- Joins the two steering knuckles of a rover's axle, so that both wheels turn together.
- Ends: nylon ball ends with M4 threads. From the ball's middle, the thread starts at 15 mm and the hole ends at 6.2. Each has a jam nut 2 mm high.
- The balls stand 160 mm apart with the wheels straight ahead. The fitter must be able to set toe-in.
- Worst load: 290 N, push or pull, when the servo's overload spring gives way at full lock with the far wheel jammed.
- Room: a straight line between the balls, with 3 mm round it near the axle's housing when the knuckles are on their stops.
- Dust and dry paths.
- 120 a year.

Push decides the size, because a long thin rod buckles before it yields. A steel rod of 4 mm has I = 12.6 mm⁴. Over 160 mm between the balls it buckles at π² x 205,000 x 12.6/160² = 990 N, more than three times the load. It also takes the M4 threads without any step, and fits the room with 1 mm to spare.

The rod is 146 mm long: 160 less 7 at each end. That fills 8 mm of each ball end's thread and leaves 0.8 mm below it. One turn of a ball end shortens the link by 0.7 mm; turning the other way lengthens it.

Bright free-cutting bar comes to size, so the lathe only cuts it off, chamfers the ends by 0.5 mm and threads them. Blackening and oil are enough for dry paths.

The part in FreeCAD (millimetres):

```python
"""Tie rod. It runs along z from one end at z = 0; the balls' middles lie 7 mm beyond its ends."""

import FreeCAD as App
import Part
from FreeCAD import Vector

KINGPIN_X = 100
ARM_Z = (4, 10)
TIE_AT = (-20, 34)
EYE_W = 10
EYE_REACH = 15
EYE_THREAD = 8
ROD_D = 4


def arm_ball(side, angle, arm=TIE_AT):
    """The middle of the tie rod's ball on a steering arm."""
    turn = App.Rotation(Vector(0, 0, 1), angle)
    return Vector(side * KINGPIN_X, 0, ARM_Z[1] + EYE_W / 2) + turn.multVec(Vector(side * arm[0], arm[1], 0))


TIE_ROD_L = (arm_ball(1, 0) - arm_ball(-1, 0)).Length
ROD_END_AT = EYE_REACH - EYE_THREAD
length = TIE_ROD_L - 2 * ROD_END_AT

rod = Part.makeCylinder(ROD_D / 2, length)
rod = rod.makeChamfer(0.5, [e for e in rod.Edges if isinstance(e.Curve, Part.Circle)])

result = rod
Part.show(result)
```
